- Mains inlet of a 1400 W power module: IEC 60320 C14, 10 A, at 200 to 240 V.
- Datum: inlet axis on the front plate's outer face; x right, y into the case, z up.
- The standard's recess stands upright: 16.3 wide, 24.25 high, 17 deep, two corners cut on the earth side (+x).
- Three brass blades, 4 x 2 mm: line and neutral at x −2, z ±7; earth at x +2, z 0. They widen to 5.6 mm where they pass the recess floor, and solder tails follow.
- Front plate: 0.8 mm steel, opening from x −10.1, z ±14, open toward +x. A side wall closes that end later, inner face at x 12.1.
- Neighbours: grip at x −12.3, case floor at z −15.7, a lamp's rim above at z 15.85. Behind the plate: its own bent tab beside the side wall, from z 14.7 up; on the floor at the left, from y 3 on, a riveted foot that reaches z −14.5.
- It takes the push and pull of the cord, without tools or loose hardware at assembly.
- V-0 material; 200,000 a year.

The plate's opening is open at one side, so the body can slide in and be trapped by the side wall, with no screws or snaps. A 1.5 mm flange in front and a rib behind take the plate between them in a groove 1 mm wide. On the right the groove is filled, and that side stops 0.1 mm from the wall.

I mould it in glass-filled PBT V0 round the blades, which fixes their spacing and closes the floor. That floor is 3 mm thick, to hold the blades against the plug's push. The shell's flat walls are about 1.8 mm, and the shell follows the cut corners of the recess, so the wall stays even.

The recess widens by 0.5° toward its mouth and the shell tapers by 0.6°, for release from the tool. The groove needs slides. The flange is 24.2 x 31.2 mm, which covers the opening and still clears the grip.

The model, in FreeCAD:

```python
"""Inlet body. C14 body, moulded over its blades; flange and rib take the front plate between them. The origin lies on the plate's face."""

import math

import FreeCAD as App
import Part
from FreeCAD import Vector

T = 0.8
PLAY = 0.1
FLANGE_W, FLANGE_H, FLANGE_T = 24.2, 31.2, 1.5
RECESS_W, RECESS_H, RECESS_DEPTH, RECESS_CORNER = 16.3, 24.25, 17, 5
SHELL_W, SHELL_H, INLET_FLOOR = 20, 27.8, 3
BLADE_W, BLADE_T, BLADE_PITCH, EARTH_OFF = 4, 2, 14, 4
TAIL_W = 5.6  # solder tails
BLADES = [(-EARTH_OFF / 2, BLADE_PITCH / 2), (-EARTH_OFF / 2, -BLADE_PITCH / 2), (EARTH_OFF / 2, 0)]
BLADE_Y = RECESS_DEPTH - FLANGE_T


def outline(*corners):
    """A polygon, counter-clockwise; a corner's third number is its radius."""
    points = [Vector(x, y, 0) for x, y, radius in corners]
    count = len(points)
    arcs, starts, ends = [], [], []
    for i, (x, y, radius) in enumerate(corners):
        before = (points[i] - points[i - 1]).normalize()
        after = (points[(i + 1) % count] - points[i]).normalize()
        setback = radius * math.tan(before.getAngle(after) / 2)
        start = points[i] - before * setback
        centre = start + Vector(-before.y, before.x, 0) * radius
        first = math.atan2(before.y, before.x) - math.pi / 2
        last = math.atan2(after.y, after.x) - math.pi / 2
        arcs.append(Part.Circle(centre, Vector(0, 0, 1), radius).toShape(first, last))
        starts.append(start)
        ends.append(points[i] + after * setback)
    edges = []
    for i in range(count):
        edges.append(arcs[i])
        edges.append(Part.LineSegment(ends[i], starts[(i + 1) % count]).toShape())
    return Part.Wire(edges)


def edges_at(shape, y):
    """The edges that lie in the plane at y."""
    return [e for e in shape.Edges if abs(e.CenterOfMass.y - y) < 1e-4]


def rounded_box(width, depth, height, corner, radius):
    """A box with its edges along Y rounded."""
    box = Part.makeBox(width, depth, height, corner)
    return box.makeFillet(radius, edges_at(box, corner.y + depth / 2))


def make_blade():
    """The origin lies where it leaves the floor of the recess; two notches key it in the moulding."""
    a, b, end = BLADE_W / 2, TAIL_W / 2, INLET_FLOOR + 1
    half = [(a, -1), (a, 0.2), (b, 1), (b, end)]
    corners = half + [(-x, y) for x, y in reversed(half)]
    points = [Vector(x, y, -BLADE_T / 2) for x, y in corners + corners[:1]]
    blade = Part.Face(Part.makePolygon(points)).extrude(Vector(0, 0, BLADE_T))
    for x in (-b - 0.5, b + 0.5):
        notch = Part.makeCylinder(1, 2 * BLADE_T, Vector(x, INLET_FLOOR - 1, -BLADE_T))
        blade = blade.cut(notch)
    return blade


def keyed(a, b, corner, inset=0):
    """The coupler's outline, with two corners cut on the earth's side."""
    a, b, corner = a - inset, b - inset, corner - inset * (2 - math.sqrt(2))
    large, small = 3 - inset, 1 - inset
    return outline(
        (-a, -b, large),
        (a - corner, -b, small),
        (a, corner - b, small),
        (a, b - corner, small),
        (a - corner, b, small),
        (-a, b, large),
    )


def drafted(y, a, b, corner, length, taper):
    """The keyed outline at y, drawn out towards the front (length > 0) or the back, with draft."""
    inset = abs(length) * math.tan(math.radians(taper))
    end = keyed(a, b, corner, inset).translated(Vector(0, 0, length))
    solid = Part.makeLoft([keyed(a, b, corner), end], True, True)
    return solid.rotated(Vector(0, 0, 0), Vector(1, 0, 0), 90).translated(Vector(0, y, 0))


groove = T + 2 * PLAY

flange = rounded_box(FLANGE_W, FLANGE_T, FLANGE_H, Vector(-FLANGE_W / 2, -FLANGE_T, -FLANGE_H / 2), 2)
flange = flange.makeChamfer(0.5, edges_at(flange, -FLANGE_T))
neck = rounded_box(SHELL_W, groove, SHELL_H, Vector(-SHELL_W / 2, 0, -SHELL_H / 2), 1)
shell = drafted(
    groove, SHELL_W / 2 + 0.15, SHELL_H / 2 + 0.15, RECESS_CORNER + 0.8, groove - BLADE_Y - INLET_FLOOR, 0.6
)
rib = rounded_box(
    FLANGE_W - PLAY - 0.3, FLANGE_T, FLANGE_H - 1, Vector(0.3 - FLANGE_W / 2, groove, -FLANGE_H / 2), 1
)
# fills the groove on the right, to 0.1 mm from the side wall
bearing = Part.makeBox(FLANGE_W / 2 - PLAY, groove, SHELL_H, Vector(0, 0, -SHELL_H / 2))
recess = drafted(BLADE_Y, RECESS_W / 2, RECESS_H / 2, RECESS_CORNER, RECESS_DEPTH, -0.5)
recess = recess.makeFillet(0.5, edges_at(recess, BLADE_Y))

inlet = flange.multiFuse([neck, shell, rib, bearing]).removeSplitter().cut(recess)
for x, z in BLADES:
    inlet = inlet.cut(make_blade().translated(Vector(x, BLADE_Y, z)))

result = inlet.removeSplitter()
Part.show(result)
```
